A camera operator works at this desk, on the ground or hung from a strap. Let y run up its top face from the front edge and z point out of it. A joystick panel needs a 50 mm opening at y 112 and M4 screws at x ±36, y 74 and 244; its body hangs 40 below. A 1 kg monitor stands on a bracket whose foot slopes 11.5° to the ground, with M4 screws at x ±11, y 280 and 296, and its lead comes in from behind. A cable clip takes one M4 screw at y 12. The front carries two rockers, centred at x ±72, z −32, each with M4 screws 13 either side and a 10 mm cable bush, and a strap eye at z −24. Side rails bolt on at x ±104, with M4 screws at y 30, 170 and 290, z −17. Outdoors; 12 a year.

The fittings sit on three faces and the top, so one folded sheet can carry them. I use 2 mm 5052-H32, laser-cut with every hole, bent on three edges and painted.

The top is 200 wide between the bends and 330 long. The side walls are cut on a slant, from 67 deep at the front to 133 at the back. Standing on them, the top slopes 11.5° and the monitor's bracket stands upright. At the joystick the desk is 89 deep, so the body that hangs 40 below clears the ground.

The front wall ends 58 below the top, enough for the rockers and short of the ground, so the desk rests on its sides only. The back is open for the monitor's lead and for a hand with a screwdriver. The rails' screws need threads that 2 mm sheet cannot give, so six 5.4 mm holes take M4 clinch nuts.

The front eye alone can't carry the desk from a strap. It is at the front edge, and the monitor alone, 10 N about 290 mm beyond it, tips the desk away from the operator with 2.9 N m. So each side wall has a 4.5 mm hole at y 310, z −60 for a further M4 strap eye. With the top at its slope, these two lie 315 mm beyond the front one, so the weight hangs between them and it. They are also clear of the rails. I ask the console's designer to add the two eyes, each with an M4 × 8 screw. Without them the desk is for use on the ground only.

The part in build123d (millimetres):

```python
"""Console body."""

import math
from functools import cache
from build123d import *

CLEAR = {3: 3.4, 4: 4.5, 5: 5.5, 6: 6.6, 8: 9}
CLINCH_HOLE = 5.4
X, Y, Z = Vector(1, 0, 0), Vector(0, 1, 0), Vector(0, 0, 1)
SIDES = (1, -1)
CUT = Mode.SUBTRACT
SHEET_T = 2
DESK_H = 65
DESK_SLOPE = 11.5
DESK_HALF, DESK_L, DESK_FRONT_H = 100, 330, 54
DESK_OUT = DESK_HALF + 2 * SHEET_T
RAIL_SCREWS = [(30, -17), (170, -17), (290, -17)]
STICK_Y = 112
STICK_SCREWS = [(s * 36, y) for s in SIDES for y in (74, 244)]
ROCKER_X, ROCKER_Z, EYE_Z = 72, -32, -24
ROCKER_SCREWS, ROCKER_BUSH = [(s * 13, 0) for s in SIDES], 10  # each rocker's lead goes through a bush between its two screws
SIDE_EYE = (310, -60)  # a strap eye on each side wall, beyond the monitor's weight
CLIP_SCREW = (0, 12)
BRACKET_FEET = [(s * 11, y) for s in SIDES for y in (280, 296)]


def at(point, z=Z, x=None):
    """A place with its z axis along z."""
    z = Vector(z).normalized()
    x = Vector(x) if x is not None else Y if abs(z.X) > 0.99 else X
    return Location(Plane(point, x - z * x.dot(z), z))


def outline(points, plane=Plane.XY, radius=0):
    """A sketch through corners (x, y) or (x, y, corner radius)."""
    if sum(a[0] * b[1] - a[1] * b[0] for a, b in zip(points, [*points[1:], points[0]])) < 0:
        points = points[::-1]
    with BuildSketch() as sketch:
        Polygon(*(p[:2] for p in points), align=None)
        for p in points:
            if r := p[2] if len(p) > 2 else radius:
                fillet(sketch.vertices().sort_by_distance((*p[:2], 0))[0], r)
    return plane * sketch.sketch


def level(z):
    return Plane.XY.offset(z)


def disc(diameter, z0, z1, *spots, mode=Mode.ADD):
    """Feature: a round boss, or a round recess, from z0 to z1."""
    with Locations(*((*p, (z0 + z1) / 2) for p in spots or [(0, 0)])):
        Cylinder(diameter / 2, abs(z1 - z0), mode=mode)


def block(xs, ys, zs, radius=0, mode=Mode.ADD):
    """Feature: a pad or a pocket with round upright corners."""
    corners = [(xs[0], ys[0]), (xs[1], ys[0]), (xs[1], ys[1]), (xs[0], ys[1])]
    extrude(outline(corners, level(min(zs)), radius), abs(zs[1] - zs[0]), mode=mode)


def holes(diameter, depth, *places, mouth=0):
    """Feature: a hole under each place, with a 90 degree countersink of diameter mouth."""
    with Locations(*places):
        Cylinder(diameter / 2, depth, align=(Align.CENTER, Align.CENTER, Align.MAX), mode=CUT)
        if mouth:
            Cone(diameter / 2, mouth / 2, (mouth - diameter) / 2, align=(Align.CENTER, Align.CENTER, Align.MAX), mode=CUT)


def on(z, spots, way=Z):
    """Places on the face at height z."""
    return [at((*p, z), way) for p in spots]


def flange(a, b, thickness, corners, up=-1, z=0):
    """Feature: a square bend, inner radius one thickness, on the edge a to b of a sheet whose underside is at z. The sheet lies to the left of a to b.
    corners: the flange's free corners (along the edge, height from the end of the bend)."""
    run = Vector(b) - Vector(a)
    along = run.normalized()
    out = along.cross(Z)
    centre = Vector(a) + Z * (z + (2 * thickness if up > 0 else -thickness))
    with BuildSketch(Plane(centre, out, -along)) as bend:
        Circle(2 * thickness)
        Circle(thickness, mode=CUT)
        Rectangle(2 * thickness, 2 * thickness, align=(Align.MIN, Align.MAX if up > 0 else Align.MIN), mode=Mode.INTERSECT)
    extrude(bend.sketch, run.length, dir=along)
    wall = outline([(0, 0), *((p[0], up * p[1], *p[2:]) for p in corners), (run.length, 0)], Plane(centre + out * thickness, along, out))
    extrude(wall, thickness, dir=out)


def desk_depth(y):
    """From the top face down to the ground, square to the top."""
    return (DESK_H + y * math.sin(math.radians(DESK_SLOPE))) / math.cos(math.radians(DESK_SLOPE))


def rail_screws(x):
    return [at((s * x, *p), s * X) for s in SIDES for p in RAIL_SCREWS]


def front_places(y):
    return [at((x, y, z), -Y) for x, z in ((-ROCKER_X, ROCKER_Z), (ROCKER_X, ROCKER_Z), (0, EYE_Z))]


def front_screws(y):
    *rockers, eye = front_places(y)
    return [*(rocker * p for rocker in rockers for p in on(0, ROCKER_SCREWS)), eye]


@cache
def make_console_body():
    t, run = SHEET_T, DESK_L - 2
    low, high = desk_depth(2) - 2 * t, desk_depth(DESK_L) - 2 * t
    with BuildPart() as body:
        block((-DESK_HALF, DESK_HALF), (0, DESK_L), (-t, 0))
        flange((DESK_HALF, 2), (DESK_HALF, DESK_L), t, [(0, low), (run, high)], z=-t)
        flange((-DESK_HALF, DESK_L), (-DESK_HALF, 2), t, [(0, high), (run, low)], z=-t)
        flange((2 - DESK_HALF, 0), (DESK_HALF - 2, 0), t, [(0, DESK_FRONT_H), (2 * DESK_HALF - 4, DESK_FRONT_H)], z=-t)
        disc(50, -t, 0, (0, STICK_Y), mode=CUT)
        holes(CLEAR[4], t, *on(0, [*STICK_SCREWS, *BRACKET_FEET, CLIP_SCREW]), *front_screws(-2 * t))
        holes(ROCKER_BUSH, t, *front_places(-2 * t)[:2])
        holes(CLINCH_HOLE, t, *rail_screws(DESK_OUT))
        holes(CLEAR[4], t, *(at((s * DESK_OUT, *SIDE_EYE), s * X) for s in SIDES))
    return body.part


result = make_console_body()
```
